Hold a solenoid coil on its tube, so that a fitter can change the coil without tools. Positions are in mm outward from the coil's outer face, which is about 45 square.

- The tube's end is 22 in diameter up to 8.5, then has a relief, then an M20 x 1.5 male thread from 11 to 20, where it ends.
- A hand-override pin lies flush in a 6 mm hole in that end. A rod must reach it with the nut in place.
- An O-ring, 22 x 2, lies round the tube on the coil's face. The nut squeezes it by 10 to 30%, to keep water out and to hold the nut against shaking loose.
- The nut must clamp the coil before it meets any step on the tube.
- It may stand out 30 at most.
- Splashed oil and water, tube at up to 70 °C.
- 40,000 a year.

Glass-filled nylon resists oil, needs no coating and can be moulded with its thread, using a core that unscrews from the coil side.

The nut is 28.8 mm in diameter and 22.5 mm long. A pocket 1.7 mm deep takes the 2 mm O-ring and squeezes it by 15%. The narrow rim round the pocket lands on the coil and limits that squeeze.

Above the pocket, a bore of at least 22.4 mm clears the tube. The thread runs from 9.5 to 21 mm, so it covers the whole male thread with 1 mm or more to spare at each end. The tube's 22 mm shoulder stops 1 mm short of the nut's step, and the coil is always clamped first.

A 1.5 mm lip closes the outer end, with a 14 mm opening for the override rod.

For grip there are 80 shallow flutes, about 0.4 mm deep, beginning 5 mm from the coil. They follow the 1° draft, so the nut leaves the mould straight.

The model, in CadQuery:

```python
"""Coil nut."""

from math import radians, tan
import cadquery as cq

TUBE_D = 22
NUT_THREAD = 20
NUT_THREAD_L = 9
RELIEF_W = 2.5
NUT_D, NUT_L, NUT_BAND, NUT_NOSE, NUT_LIP, NUT_GLAND, RIBS = 28.8, 22.5, 5, 4, 1.5, 1.7, 80
NUT_THREAD_Z = NUT_L - NUT_LIP - NUT_THREAD_L - RELIEF_W


def slope(length, degrees):
    return length * tan(radians(degrees))


def turned(*points):
    """Revolves a half section of (radius, z) points about z."""
    return cq.Workplane("XZ").polyline(points).close().revolve(360, (0, 0), (0, 1))


r, bore, tube, grip = NUT_D / 2, NUT_THREAD / 2, TUBE_D / 2, NUT_L - NUT_NOSE
nut = turned((tube + 2.3, 0), (r, 0), (r - slope(grip, 1), grip), (11.5, NUT_L), (7.1, NUT_L), (7, NUT_L - NUT_LIP), (bore, NUT_L - NUT_LIP),
             (bore, NUT_THREAD_Z), (tube + 0.2, NUT_THREAD_Z), (tube + 0.3, NUT_GLAND), (tube + 2.25, NUT_GLAND))
flute = (
    cq.Workplane("XY")
    .box(1, 1, NUT_L, centered=(True, True, False))
    .rotate((0, 0, 0), (0, 0, 1), 45)
    .rotate((0, 0, 0), (0, 1, 0), -1)
    .translate((r - slope(NUT_BAND, 1) + 0.3, 0, NUT_BAND))
)
flutes = cq.Workplane("XY").polarArray(0, 0, 360, RIBS).eachpoint(lambda loc: flute.val().moved(loc))

result = nut.cut(flutes)
```
